- Four of these hold a shelf of circuit boards above the battery of a mobile robot.
- Below: a 3 mm floor plate, screwed from underneath with M5 × 12. Above: the 2 mm shelf, screwed from on top with the same screw. The plate's top and the shelf's underside are 143 mm apart.
- Shelf and boards weigh about 1.2 kg together. Jolts reach 3 g in any direction, so about 9 N sideways on each.
- Tight surroundings: at one pair the battery is 8 mm from the axis, at the other a cable passes 7.5 mm from it.
- The shelf comes off for service.
- Dry, indoors; 1,600 a year.

A plain round bar of 6061, faced to 143 mm and tapped at both ends, does this job. It needs no finish in a dry body.

The neighbours allow a radius of 7.5 mm at most. I take 12 mm bar, which leaves 1.5 mm to the cable and 2 mm to the battery. Stiffness is ample: standing alone as a cantilever, it gives 9 × 143³ / (3 × 69,000 × 1,018) = 0.12 mm under the 9 N jolt.

Both ends have the same M5 thread, 12 mm deep, so the post can't be fitted upside down. The screws engage by 9 mm below and 10 mm above, about two diameters, which suits aluminium that is unscrewed for service. A 0.5 mm chamfer at each end removes the burr, so the post stands flat.

CAD program (CadQuery, mm):

```python
"""Shelf post."""

import cadquery as cq

SKIRT_Z = 95  # top of the floor plate; heights count from the ground
POST_THREAD = 12
SHELF_Z = 238
SHELF_POST_D = 12
CORE = {2: 1.6, 2.5: 2.05, 3: 2.5, 4: 3.3, 5: 4.2, 6: 5}  # tap drills


d = SHELF_POST_D
length = SHELF_Z - SKIRT_Z
thread = 5

bar = cq.Workplane("XY").circle(d / 2).extrude(length).edges("%CIRCLE").chamfer(0.5)
for end in ("<Z", ">Z"):
    bar = (
        bar.faces(end)
        .workplane()
        .cboreHole(CORE[thread], thread, POST_THREAD, depth=POST_THREAD + 2)
    )

result = bar
```
